The harvest pipe of our bioreactor slides up and down through the headplate. This part must seal and hold it at any height, and free it after one turn.

Datum: the plate's top face. The port is tapped M12 × 1 to 13 mm deep, with an 11 mm bore down to a flat floor at 16 mm. A plastic ferrule sits on the floor round the 6 mm pipe. Its outside is a cone at 20° to the axis, and it grips when pressed where the cone is 8 mm across, 2.6 mm above the floor. All the force must go into the ferrule.

The pipe carries an 8 mm shoulder. With the part slackened one turn, the shoulder must come to rest on it 23 mm above the datum. The pipe then reaches 240 mm below the datum and ends 2 mm from the glass.

Tightening takes about 1 N m with a spanner, and 13 mm is free round the axis. Steam at 121 °C, 0.5 bar. 200 a year.

This is a nut that wedges the ferrule between the port's floor and the pipe. It is turned from 316L hexagon bar, because it sits in a port of the sterile vessel.

Its nose has a cone at the ferrule's own 20°, 8 mm wide at the mouth and closing to the 6.1 mm bore over 2.6 mm. When the ferrule grips, the hexagon still stands 1 mm off the plate. None of the force is lost on the plate, and there is travel left as the plastic settles.

The nut is 21 mm high from the hexagon's underside, and 35.4 mm in all. With that 1 mm, and another for the slackening turn, its top stands at 23 mm and stops the pipe's shoulder. The 11 mm collar gives the shoulder a flat face to land on.

The height also guides the pipe. With 0.1 mm of play over 33 mm of bore, the pipe's end, some 230 mm lower, swings about 0.7 mm, less than its 2 mm from the glass.

The hexagon is 14 mm across flats and 7 mm high.

The model, in OpenSCAD:

```openscad
// Gland 6. A nut that wedges a ferrule between the port's floor and a tube, to seal and grip it.
// z = 0 is the hexagon's underside, 1 mm above the plate's top face when the ferrule grips.

$fn = 96;
eps = 0.01;

SQUEEZED = 0.8;  // height of a squeezed O-ring, in cords; this nut has none, but its nose is as long as on plugs that squeeze one

// M12 port
d = 12;
pitch = 1;
tube = 6;
cord = 2;
relief = 2;
length = 10;
depth = 16;

// Gland
af = 14;
hex_h = 7;
collar_d = 11;
height = 21;

WEDGE = 1;
WEDGE_ANGLE = 20;
TUBE_PLAY = 0.1;

root = d / 2 - 0.65 * pitch - 0.05;
nose = SQUEEZED * cord - depth;

// Profile of what screws into a port: a nose, the thread and its relief.
foot = [
    [root, nose],
    [root, -length],
    [d / 2, d / 2 - root - length],
    [d / 2, -relief],
    [root, -relief],
    [root, 0]
];

// Profile from the hexagon's underside up.
corner = 0.58 * af;
collar = collar_d / 2;
crown = [
    [corner, 0],
    [corner, hex_h - 0.7],
    [af / 2, hex_h],
    [collar, hex_h],
    [collar, height - 0.5],
    [collar - 0.5, height]
];

// The bore, and the cone between a gland and its ferrule, from the gland's nose to where it is clear of the tube.
lip = TUBE_PLAY / 2;
bore = [
    [tube / 2 + lip, height],
    [tube / 2 + lip, nose + (WEDGE - lip) / tan(WEDGE_ANGLE)],
    [tube / 2 + WEDGE, nose]
];

module hexagon(af) {
    circle(r = af / 2 / cos(30), $fn = 6);
}

module gland() {
    difference() {
        rotate_extrude()
            polygon(concat(foot, crown, bore));
        translate([0, 0, -eps])
            linear_extrude(hex_h + 2 * eps)
                difference() {
                    circle(af);
                    hexagon(af);
                }
    }
}

gland();
```
